One of two arms that carry a tilting camera on a robot's mast.

- Datum: the pan axis; x forward, z up from the mast's shoulder, 9 mm under the tip of its spigot.
- Pan case: its flat side lies at y = 48, from x = -85 to 65 and z = 1 to 37. It has M5 threads at x = -35 and 10, z = 24.
- Camera: 92 wide, so 2 mm is free beside it. It tilts about x = 78, z = 95 on an 8 mm shaft, a servo's with a flat 1 mm deep on one side and a plain dowel on the other. Neither may turn in the arm.
- A plastic cowl behind the camera takes 2.9 mm screws at x = -28, z = 56 and x = 18, z = 84.
- Loads: servo torque up to 4 N m, and a branch pushing sideways with 100 N on the camera.
- Outdoors; 80 a year; the same piece left and right.

The arm leans forward from the pan case to the tilt axis, and the branch bends it sideways. At its neck, about 46 wide, the push acts some 65 mm away: 6,500 / (46 × 8² / 6) = 13 MPa in 8 mm plate. So strength does not set the thickness.

The shaft does. An M4 set screw comes down from the top edge into the 8 mm bore and locks the shaft, pressing on the servo shaft's flat on one side and on the dowel on the other. In an 8 mm edge that thread keeps 2 mm of metal on each side. A boss 16 mm round the bore gives it depth.

6061-T6 is light at the top of a mast and anodises against weather. The outline is milled and the bore reamed, so that both arms hold the camera in line.

All holes go straight through and the set screw sits on the centre plane, so one piece serves both sides.

CAD program (build123d, mm):

```python
"""Head cheek. x and z are the brief's; y = 0 is the plate's middle, which stands 52 mm to either side of the pan axis."""

import math
from build123d import *

X, Y, Z = Vector(1, 0, 0), Vector(0, 1, 0), Vector(0, 0, 1)
CLEAR = {3: 3.4, 4: 4.5, 5: 5.5, 6: 6.6, 8: 9, 10: 11}  # ISO 273 medium
HEAD_CHEEK_T, HEAD_CHEEK_SCREWS, TILT_AT, COWL_SCREWS = 8, ((-35, 24), (10, 24)), (78, 95), ((-28, 56), (18, 84))
SERVO_SHAFT = (8, 18)


def at(x=0, y=0, z=0, way=Z, toward=None):
    """A place whose z axis points along way."""
    return Plane((x, y, z), x_dir=toward or (Y if abs(way.X) > 0.9 else X), z_dir=way).location


def on_side(points, y, way=Y):
    return [at(x, y, z, way) for x, z in points]


def outline(corners):
    """A face through corners (x, y), (x, y, radius) or (x, y, -chamfer)."""
    spots, edges, ends = [Vector(*c[:2]) for c in corners], [], []
    for k, (p, c) in enumerate(zip(spots, corners)):
        size = c[2] if len(c) > 2 else 0
        a, b = (spots[k - 1] - p).normalized(), (spots[(k + 1) % len(spots)] - p).normalized()
        half = math.radians(a.get_angle(b)) / 2
        reach = size / math.tan(half) if size > 0 else -size
        ends.append((p + a * reach, p + (a + b).normalized() * (size / math.sin(half) - size) if size > 0 else None, p + b * reach))
    for (start, crown, end), (following, _, _) in zip(ends, ends[1:] + ends[:1]):
        if (end - start).length > 1e-6:
            edges.append(Edge.make_line(start, end) if crown is None else Edge.make_three_point_arc(start, crown, end))
        if (following - end).length > 1e-6:
            edges.append(Edge.make_line(end, following))
    face = Face(Wire(edges))
    return face if face.normal_at().Z > 0 else outline(corners[::-1])


def drill(d, depth, places):
    """Holes that go in against each place's z axis."""
    with Locations(*places):
        Cylinder(d / 2, depth, align=(Align.CENTER, Align.CENTER, Align.MAX), mode=Mode.SUBTRACT)


TILT_BOSS = 16

x, z = TILT_AT
with BuildPart() as part:
    extrude(Plane.XZ * outline([(-48, 14, 5), (24, 14, 5), (30, 50, 15), (x + TILT_BOSS, z - 14, 14), (x + TILT_BOSS, z + TILT_BOSS, 10),
                                (x - 34, z + TILT_BOSS, 25), (-48, 58, 15)]), HEAD_CHEEK_T / 2, both=True)
    for d, points in ((CLEAR[5], HEAD_CHEEK_SCREWS), (CLEAR[3], COWL_SCREWS), (SERVO_SHAFT[0], [TILT_AT])):
        drill(d, HEAD_CHEEK_T, on_side(points, HEAD_CHEEK_T / 2))
    drill(4, TILT_BOSS - 2, [at(x, 0, z + TILT_BOSS)])

result = part.part
```
